This upright wall in a drone's body stops two batteries and carries the power board. 20,000 are needed a year. Datum: centre of its rear face; y forward, heights from the deck below.

- It stands between two level plates 93 mm apart. Both have 3.3 mm holes at x ±48, y 5.5.
- The battery faces stop at y 0. In a hard landing each pushes with 40 N.
- Two plugs, 9 x 26 mm, pass through at x ±24, height 46.5. Round each lies a foam gasket, 20 x 38 x 3 mm, to be squeezed to 2 mm.
- Batteries and centre wall may have moulding marks up to 0.3 mm high at x 0 and ±24.
- The power board's back lies at y 12. Its four M3 spacers stand on a 74 x 62 mm pattern centred at height 43.
- The nose cover's upright foam strips, 1.8 mm wide, press on it at x ±58.4, y 10.
- Body width there is 120 mm. Some rain and dust get in.

The wall has to be stiff, light and full of fixing points, which suits a moulding in glass-filled nylon at 20,000 a year. I make it a tray: a 2.2 mm plate with a 2.2 mm rim, 10 mm deep. The rim stiffens the plate, and its front edge takes most of the width of the cover's foam strips.

Each gasket lies in a 2 mm deep well, so the 3 mm foam is squeezed by a third when the battery meets the face. The plate steps forward behind the wells and keeps its 2.2 mm there. The plug openings are 0.6 mm larger than the plugs.

Four posts of 7.6 mm carry M3 inserts, because the spacers have machine threads. Blocks at x ±48 take tapping screws from above and below; those holes run across the mould's draw, so two slides core them. Three grooves, 0.3 mm deep, clear the moulding marks, so the batteries seat flat.

The part in CadQuery (millimetres):

```python
"""Bulkhead, with heights from the plane of the drone's arms: its rear face lies at y = 41, and the deck below it at z = 20."""

import math
import cadquery as cq

DRAFT = 1
WALL = 2.2
PILOT = {2.2: 1.75, 2.9: 2.3}  # cored holes for tapping screws
INSERT_D, INSERT_LENGTH = 4, 6
DECK_TOP = 20
BULKHEAD_SCREW = (48, 46.5)
BAY_TOP = 113
BAY_FRONT = 41
BAY_MID = (DECK_TOP + BAY_TOP) / 2
PACK_SEAM = 24
BLADE_PLUG = (9, 26)
PLUG_GASKET = (20, 38)
PLUG_WELL = 2
BULKHEAD_HALF, BULKHEAD_FRONT = 60, 51
STACK_Z = 63
STACK_HOLES = (74, 62)
POWER_Y = 53
FRONT_VIEW = cq.Plane((0, 0, 0), (-1, 0, 0), (0, 1, 0))  # -x, z; its normal points ahead


def lean(height, angle=DRAFT):
    return abs(height) * math.tan(math.radians(angle))


def both(*spots):
    return [(side * x, y) for x, y in spots for side in (1, -1)]


def oblong(width, length, radius, inset=0):
    """A rectangle with round corners, its edges moved in by inset."""
    return (
        cq.Sketch()
        .rect(width - 2 * inset, length - 2 * inset)
        .vertices()
        .fillet(max(radius - inset, 0.3))
        .reset()
    )


def tiers(width, length, radius, levels, x=0, y=BAY_MID):
    """A ruled loft through levels (height, inset) of an oblong."""
    sections = [oblong(width, length, radius, inset).moved(cq.Location((x, y, z))) for z, inset in levels]
    return cq.Workplane(FRONT_VIEW).placeSketch(*sections).loft(ruled=True)


def turned(*profile):
    """A profile of (radius, y), revolved about the y axis."""
    return cq.Workplane("XY").polyline(profile).close().revolve(360, (0, 0, 0), (0, 1, 0))


def block(width, length, radius, depth, x):
    """A straight oblong that reaches ahead from the rear face."""
    return (
        cq.Workplane(FRONT_VIEW)
        .workplane(offset=BAY_FRONT)
        .center(x, BAY_MID)
        .rect(width, length)
        .extrude(depth)
        .edges("|Y")
        .fillet(radius)
    )


STACK_SPOTS = both(
    (STACK_HOLES[0] / 2, STACK_Z - STACK_HOLES[1] / 2),
    (STACK_HOLES[0] / 2, STACK_Z + STACK_HOLES[1] / 2),
)

back = BAY_FRONT + WALL
plan = (2 * BULKHEAD_HALF, BAY_TOP - DECK_TOP, 1.5)
bulkhead = tiers(*plan, [(BAY_FRONT, lean(BULKHEAD_FRONT - BAY_FRONT, 0.6)), (BULKHEAD_FRONT, 0)])
bulkhead = bulkhead.cut(tiers(*plan, [(back, WALL + 0.2), (BULKHEAD_FRONT, WALL)]))

for face, inward in ((DECK_TOP, 1), (BAY_TOP, -1)):
    start, end = back - 0.3, BULKHEAD_FRONT - 1
    for x, _ in both(BULKHEAD_SCREW):
        bulkhead = bulkhead.union(
            tiers(6.4, 9.5, 1, [(start, 0), (end, lean(end - start))], x, face + inward * 5.8)
        )
    screws = cq.Workplane("XY", origin=(0, 0, face)).pushPoints(both(BULKHEAD_SCREW))
    bulkhead = bulkhead.union(screws.circle(3).extrude(inward))
    screws = cq.Workplane("XY", origin=(0, 0, face)).pushPoints(both(BULKHEAD_SCREW))
    bulkhead = bulkhead.cut(screws.circle(PILOT[2.9] / 2).extrude(inward * 9))

boss_foot = back - 0.3
boss = turned(
    (0, boss_foot),
    (3.8 + lean(POWER_Y - boss_foot), boss_foot),
    (3.8, POWER_Y),
    (0, POWER_Y),
)
# Seats for M3 heat-set inserts, with a slimmer core behind them.
seat = POWER_Y - INSERT_LENGTH - 1
insert_hole = turned(
    (0, back),
    (1.9 - lean(seat - back, 0.6), back),
    (1.9, seat),
    (INSERT_D / 2, seat),
    (INSERT_D / 2, POWER_Y),
    (0, POWER_Y),
)
for x, z in STACK_SPOTS:
    bulkhead = bulkhead.union(boss.translate((x, 0, z))).cut(insert_hole.translate((x, 0, z)))

for x in (-PACK_SEAM, 0, PACK_SEAM):
    bulkhead = bulkhead.cut(block(6, 64, 2, 0.3, x))  # clears the gate marks of packs and spine

for side in (1, -1):
    x = side * PACK_SEAM
    bulkhead = (
        bulkhead
        .union(tiers(*PLUG_GASKET, 4, [(back, -WALL), (back + PLUG_WELL, -1)], x))
        .cut(tiers(*PLUG_GASKET, 4, [(BAY_FRONT, -0.3), (BAY_FRONT + PLUG_WELL, -0.1)], x))
        .cut(block(BLADE_PLUG[0] + 0.6, BLADE_PLUG[1] + 0.6, 1, WALL + PLUG_WELL, x))
    )

result = bulkhead
```
